- A servo with a pinion hangs under a fixed channel and drives a larger gear above it. This part sets the servo's distance, and with it the mesh of the gears.
- Datum: the channel's underside. The servo bracket's top face must lie 12.7 mm below it.
- Channel and bracket are both 2 mm sheet. Each has an 8 mm hole on the common axis and 3.7 mm holes on a 16 mm circle: eight in the channel, an eighth of a turn apart, and four in the bracket, a quarter turn apart.
- Three long 6-32 screws pass through everything and clamp it.
- The pinion pushes with up to 36 N, its axis 28.7 mm below the datum.
- The part may not stand out beyond the far side of either sheet.
- 5,000 a year; dry classroom use, assembled by pupils.

The distance decides the gear mesh, so I want one solid piece between two faced ends and no stack of washers. It is turned from 6061-T6 bar, 12.7 mm between its faces.

The screws have clearance in their holes and would let the bracket wander sideways. A 7.9 mm spigot at each end enters the 8 mm holes and locates both sheets. It is 1.6 mm long, so it stays below the far side of the 2 mm sheet.

The diameter is 22.5 mm. This surrounds the screw holes with 1.4 mm of metal and gives a broad foot against tilting: the pinion's 36 N at 28.7 mm makes about 1 N m. I drill four 3.7 mm holes though three screws are used, so it fits in any quarter turn. A 5 mm bore runs through the middle. The edges are chamfered by 0.4 mm and the part is anodised.

The part in build123d (millimetres):

```python
"""Gear spacer. A spigot at each end enters the large holes of channel and servo bracket.

The bracket's top face lies on z = 0, the channel's underside on z = 12.7.
"""

from build123d import *

SMALL_HOLE = 3.7  # clears a 6-32 UNC screw
RING = 8  # radius of the small holes' circle
HUB_D = 22.5
SPIGOT_D = 7.9
GEAR_SPACER_T, GEAR_SPACER_BORE, GEAR_SPACER_SPIGOT = 12.7, 5, 1.6  # sets the gears 0.2 beyond their pitch circles
EDGE = 0.4  # chamfer on turned pieces
UP = (Align.CENTER, Align.CENTER, Align.MIN)

with BuildPart() as part:
    Cylinder(HUB_D / 2, GEAR_SPACER_T, align=UP)
    chamfer(part.edges().filter_by(GeomType.CIRCLE), EDGE)
    with Locations((0, 0, GEAR_SPACER_T / 2)):
        Cylinder(SPIGOT_D / 2, GEAR_SPACER_T + 2 * GEAR_SPACER_SPIGOT)
    ends = part.edges().group_by(Axis.Z)
    chamfer(ends[0] + ends[-1], EDGE)
    with Locations((0, 0, GEAR_SPACER_T / 2)):
        Hole(GEAR_SPACER_BORE / 2)
        with PolarLocations(RING, 4):
            Hole(SMALL_HOLE / 2)

result = part.part
```
